This is the side wall of an outdoor equipment case that draws in its cooling air; 150 a year. Positions are in mm, x from the case's middle, z above ground.

Post grooves, 4.4 wide and 4.7 deep, start at x ±240. Corner plates lie outside x ±240 from z 297 up, and the rim rail's cap is at z 309. The floor starts at z 62. At the rear a wheel housing fills the space below z 175.2 as far as x -203.6, then below a slope to (-150.8, 119.3), and straight down from there. Its lip hides a wall edge that stays within 4 of the line (-240, 228) to (-146, 128). At the front a foot blocks the corner below the line (191, 62) to (240, 111) and hides 6 more. The wall stands on the foot's top, which lies at z 62 from x 186 on.

Two 80 mm fans sit behind the wall at (55, 190) and (150, 190), with screws on a 71.5 square. Between the wall and each fan lies a filter, 5 thick, that keeps out spray. A carry handle's M5 screws pass at (±62, 297) into the rail. Expect rain, and 40 K of warming against an aluminium frame.

A wall held in grooves on both sides needs no bends or ribs, so I cut it flat by laser from 4 mm ASA, which stands sun and rain. The handle's load goes through its screws into the rail, and the wall only lies between handle and rail.

Heat sets the outline. Over 488 mm, ASA outgrows aluminium by about 1.4 mm in 40 K, or 0.7 mm an end. The edges therefore stop at x ±243.9, which leaves 0.8 mm in each groove. The top stops at z 308.2, and the upper corners are notched with the same room round the corner plates.

The handle's holes have that room too. From the foot up to these screws, over 235 mm, the wall outgrows the frame by about 0.7 mm, but a 5.5 mm hole would leave an M5 screw only 0.25 mm. Both holes are therefore 6.6 mm wide, which leaves 0.8 mm all round. The screws are drawn up only lightly, so that the wall can slide between handle and rail, and a nylon patch on their threads keeps them from working loose.

The lower corners are cut on a slant, so that the edge clears the wheel housing and the foot, yet still lies behind their lips.

In front of each fan are seven slots of 60 × 6 mm, about 2,470 mm² of opening. Slots leave 4 mm bars between them, where one round hole would let a hand in.

The part in CadQuery (millimetres):

```python
"""Fan panel, drawn flat: y is the height above ground, and the outer face lies at z = 0."""

import cadquery as cq

CASE_X = 270
RIM_Z = 312
CAP_T = 3
PAN_Z = 62
PANEL_T = 4
PLAY = 0.2
POST_X = CASE_X - 30
GROOVE = 4.5
PANEL_ROOM = 0.8  # at the panel's ends, top and handle screws, since it grows more than the frame in the heat
PANEL_EAR = GROOVE + PLAY - PANEL_ROOM
PANEL_TOP = RIM_Z - CAP_T - PANEL_ROOM
POST_TOP = 297
FITTING_Z = 297  # the carry handle is screwed to the rim rail here
SIDE_FOOT = [(-POST_X - PANEL_EAR, 226.4), (-150, 126.5), (-150, PAN_Z), (190, PAN_Z), (POST_X + PANEL_EAR, 115.9)]
FANS_X = (55, 150)
FAN_Z = 190
FAN_HOLES = 71.5
CARRY_X = 62
CARRY_HOLE = 5 + 2 * PANEL_ROOM  # for M5 screws, drawn up lightly so that the panel can slide


def span(half):
    return (-half, half)


def square(half_x, half_y):
    return [(x, y) for x in span(half_x) for y in span(half_y)]


CARRY_SCREWS = [(x, FITTING_Z) for x in span(CARRY_X)]
FAN_SCREWS = [(x + u, FAN_Z + v) for x in FANS_X for u, v in square(FAN_HOLES / 2, FAN_HOLES / 2)]
FAN_SLOTS = [(x, FAN_Z + 10 * i) for x in FANS_X for i in range(-3, 4)]


def panel_top(half):
    """The upper edge from right to left, notched for the corner plates."""
    right = [(half + PANEL_EAR, POST_TOP - PANEL_ROOM), (half - PANEL_ROOM, POST_TOP - PANEL_ROOM), (half - PANEL_ROOM, PANEL_TOP)]
    return right + [(-u, z) for u, z in right[::-1]]


SIDE_OUTLINE = SIDE_FOOT + panel_top(POST_X)

panel = (
    cq.Workplane("XY")
    .polyline(SIDE_OUTLINE)
    .close()
    .extrude(PANEL_T)
    .pushPoints(FAN_SLOTS)
    .slot2D(60, 6)
    .cutThruAll()
    .pushPoints(CARRY_SCREWS)
    .circle(CARRY_HOLE / 2)
    .cutThruAll()
    .pushPoints(FAN_SCREWS)
    .circle(5 / 2)
    .cutThruAll()
)

result = panel
```
